Each flank of a mobile robot needs a cover between its two end covers, over the drive wheel. Heights are from the chassis rim and lengths from the wheel's axle. The end covers' edges are 180 mm to each side; they lean in by 3 degrees, meet the deck 168 mm up and have 5.5 mm edge rounding, which the panel continues. The wheel is 190 mm in diameter, its centre 3 mm up, and moves 7.5 mm up and 9 mm down. A turntable's axis stands 362 mm inboard of the panel's foot, and 343 mm round it must stay open for 130 mm to each side. The end covers offer M6 threads 165 mm up, 148 mm to each side and 62 mm inboard. Two pegs on the chassis rim, 145 mm to each side and 15 mm inboard, hold the panel's foot by lugs that are glued inside it. Loads are hands and light knocks indoors; 600 a year are needed.

At 600 a year a large, thin shell suits vacuum forming: 3 mm black ABS, with the openings routed afterwards. Face and deck meet at 94 degrees, so the shell releases from its tool.

The panel is 358 mm long, which leaves a 1 mm gap at each end cover. The wheel opening is 204 mm wide and rises to 110 mm. With the wheel 7.5 mm up, nearly 5 mm remain above the tyre.

The deck part is cut back to a radius of 345 mm round the turntable, so only a strip of about 8 mm is left over the wheel. From 132 mm outward it widens into an ear at each end, which reaches 65 mm in from the panel's face, past the M6 threads. The ears tie the panel to both end covers. Their holes are 7.5 mm, which takes up the tolerance of formed parts, and their inner corners are rounded by 8 mm against cracking.

CAD program (build123d, mm):

```python
"""Side panel, in its own frame: y runs up the leaning face from the foot, 0.5 over the chassis rim, and z runs inboard.

SEAM_Z (the rim), ARCH_Z and DECK_Z are heights over the floor.
"""

import math
from build123d import *

LOW = (Align.CENTER, Align.CENTER, Align.MIN)
ENDS = (0, 180)  # front, rear
GLUE = 0.15  # bond line


def tan(angle):
    return math.tan(math.radians(angle))


def both(x, y):
    return [(x, y), (x, -y)]


HALF_W = 362
SEAM_Z = 92
DECK_Z = 260
LEAN = 3  # the covers lean in, degrees
FORM_DRAFT = 1.2  # degrees: the panel's deck falls toward its face, the end covers' decks away from the panel
WALL = 3  # of the formed covers
EDGE_R = 5.5
PANEL_X, SEAM_GAP = 180, 1
OPENING_R = 345
ARCH_R = 102
ARCH_Z = 100
EAR_X = 132
EAR_H = 65
EAR_R = 8
EAR_HOLE = 7.5
STRAP_AT = (148, 300)
DECK = Pos(PANEL_X, 0, DECK_Z) * Rot(0, FORM_DRAFT, 0) * Pos(-PANEL_X, 0, 0)


def bores(places, d, bottom, top):
    with Locations(*[(x, y, min(bottom, top)) for x, y in places]):
        Cylinder(d / 2, abs(top - bottom), align=LOW, mode=Mode.SUBTRACT)


CENTRE = [(0, 0)]
PANEL_H = (DECK_Z - SEAM_Z) / math.cos(math.radians(LEAN)) - 0.6
PANEL_AXIS = HALF_W - (DECK_Z - SEAM_Z) * tan(LEAN)  # the turntable's axis, behind the panel's top edge
PANEL_PLACE = Location((0, HALF_W, SEAM_Z), (90 + LEAN, 0, 0)) * Pos(0, SEAM_GAP / 2)
STRAP_PLACES = [DECK * Pos(*at, -WALL - GLUE) for at in both(*STRAP_AT)]
EAR_PLACES = [PANEL_PLACE.inverse() * Rot(0, 0, end) * strap for end, strap in zip(ENDS, STRAP_PLACES)]


def panel_form(inset):
    """The solid side of the body: its face lies on z = 0, and it reaches down past its trim line on y = 0."""
    past, depth = 20 + 5 * inset, 70 + inset
    with BuildPart() as form:
        with BuildSketch(Plane.YZ) as profile:
            Polygon((-past, inset), (PANEL_H - inset + inset * tan(LEAN + FORM_DRAFT), inset), (PANEL_H - inset + depth * tan(LEAN + FORM_DRAFT), depth), (-past - 10, depth), align=None)
            fillet(profile.vertices().group_by(Axis.Y)[0], EDGE_R - inset)
        extrude(amount=PANEL_X + past, both=True)
    return form.part


with BuildPart() as panel:
    add(panel_form(0))
    add(panel_form(WALL), mode=Mode.SUBTRACT)
    Box(2 * (PANEL_X - SEAM_GAP), DECK_Z, DECK_Z, align=(Align.CENTER, Align.MIN, Align.CENTER), mode=Mode.INTERSECT)
    with BuildSketch():
        SlotCenterToCenter(2 * (ARCH_Z - SEAM_Z), 2 * ARCH_R, rotation=90)
    extrude(amount=WALL, mode=Mode.SUBTRACT)
    with BuildSketch(Plane.XZ) as opening:  # it leaves an ear at each end
        with Locations((0, PANEL_AXIS)):
            Circle(OPENING_R)
            Rectangle(2 * EAR_X, 3 * OPENING_R, mode=Mode.INTERSECT)
        fillet(opening.vertices().group_by(Axis.Y)[0], EAR_R)
        with Locations((0, EAR_H)):
            Rectangle(3 * PANEL_X, OPENING_R, align=(Align.CENTER, Align.MIN))
    extrude(amount=-DECK_Z, mode=Mode.SUBTRACT)
    with Locations(*EAR_PLACES):
        bores(CENTRE, EAR_HOLE, -WALL, 2 * WALL)

result = panel.part
```
